A crawler's tail swings up through 90 degrees between two lugs. On each side a pivot joins tail and lug, and a cable has to run through it, out of sight and dry.

Measured outward from the centre plane: the tail has a 12 mm bore up to 7.5, then a plastic bush with a 12 mm running bore from 7.7 to 11.9. The lug has a 12 mm bore from 12 to 18. There a wire channel 14.5 mm wide begins, and a cover closes it at 23. Over the pivot a half ring on the cover, 8 mm inside and 14.1 mm outside, reaches in to 19.4. It is open on the side where the cable leaves along the channel. The cover is the only thing that keeps the pivot from moving out.

Both bores need an O-ring of 1.5 mm cord. The cable and its crimped contacts need a 6 mm passage without sharp edges. The other side's pivot must not be touched, so stay outside 2 mm.

Pull on the tail puts 750 N across each pivot at the bush. Sewage outside. 300 a year.

A hollow stainless 316 pin with a low head answers all of this, turned from bar. The bore is 7 mm, chamfered at both ends for the cable. The 14 mm head is 1.2 mm thick, rests on the channel's floor and leaves 0.2 mm under the cover's half ring.

Two O-ring grooves lie at 5.7 and 15 mm, one in the tail's bore and one in the lug's. Their 9.6 mm root leaves a 1.3 mm wall, so I check the loaded one. With the pull at 9.8 mm and the lug bearing at about 13 and 17, the outer reaction is 750 x 3.2 / 4 = 600 N. That bends the groove with 600 x 3 = 1.8 N m. Over 62 mm³ it makes about 30 MPa, well below the yield of 316.

The nose inside the tail is relieved to 11.84 mm. Only the bush bears there, and metal does not rub on metal.

The model, in build123d:

```python
"""Pivot. z is the distance from the centre plane. It slides in over its lead, and its rings pass no port. The nose is relieved, so that only the bush bears."""

from build123d import *

LEAD_IN = 0.4
SLIP = 0.04
GROOVE_W = 2
ROD_GROOVE = 2.4  # a rod's groove is this much smaller than its bore
LUG_IN = 12
TONGUE_GAP = 1
PIVOT_D, PIVOT_BORE, PIVOT_END, PIVOT_HEAD = 12, 7, 3.8, (14, 1.2)
PIVOT_SEALS, PIVOT_BUSH = (5.7, 15), (14, 3.5)
CHANNEL_FLOOR = 18


def half_section(*corners, broken=chamfer):
    """The half section of a round piece. A corner is (diameter, z), or (diameter, z, size) where it is broken."""
    with BuildSketch(Plane.XZ) as outline:
        Polygon(*[(corner[0] / 2, corner[1]) for corner in corners], align=None)
        for d, z, *edge in corners:
            if edge:
                broken(outline.vertices().sort_by_distance((d / 2, z, 0))[0], edge[0])
    return outline.sketch


def rod_groove(d, bore, z):
    """The four corners, with z rising, of an O-ring groove at z on a rod of diameter d."""
    low, high, root = z - GROOVE_W / 2, z + GROOVE_W / 2, bore - ROD_GROOVE
    return (d, low), (root, low), (root, high), (d, high)


TONGUE_OUT = LUG_IN - TONGUE_GAP

d, nose, bush, (head, thick) = PIVOT_D - SLIP, PIVOT_D - 0.16, TONGUE_OUT - PIVOT_BUSH[1], PIVOT_HEAD
with BuildPart() as pivot:
    revolve(half_section((PIVOT_BORE, PIVOT_END, LEAD_IN), (nose, PIVOT_END, LEAD_IN), *rod_groove(nose, PIVOT_D, PIVOT_SEALS[0]), (nose, bush), (d, bush + 0.2),
                         *rod_groove(d, PIVOT_D, PIVOT_SEALS[1]), (d, CHANNEL_FLOOR), (head, CHANNEL_FLOOR), (head, CHANNEL_FLOOR + thick), (PIVOT_BORE, CHANNEL_FLOOR + thick, 0.8)))

result = pivot.part
```
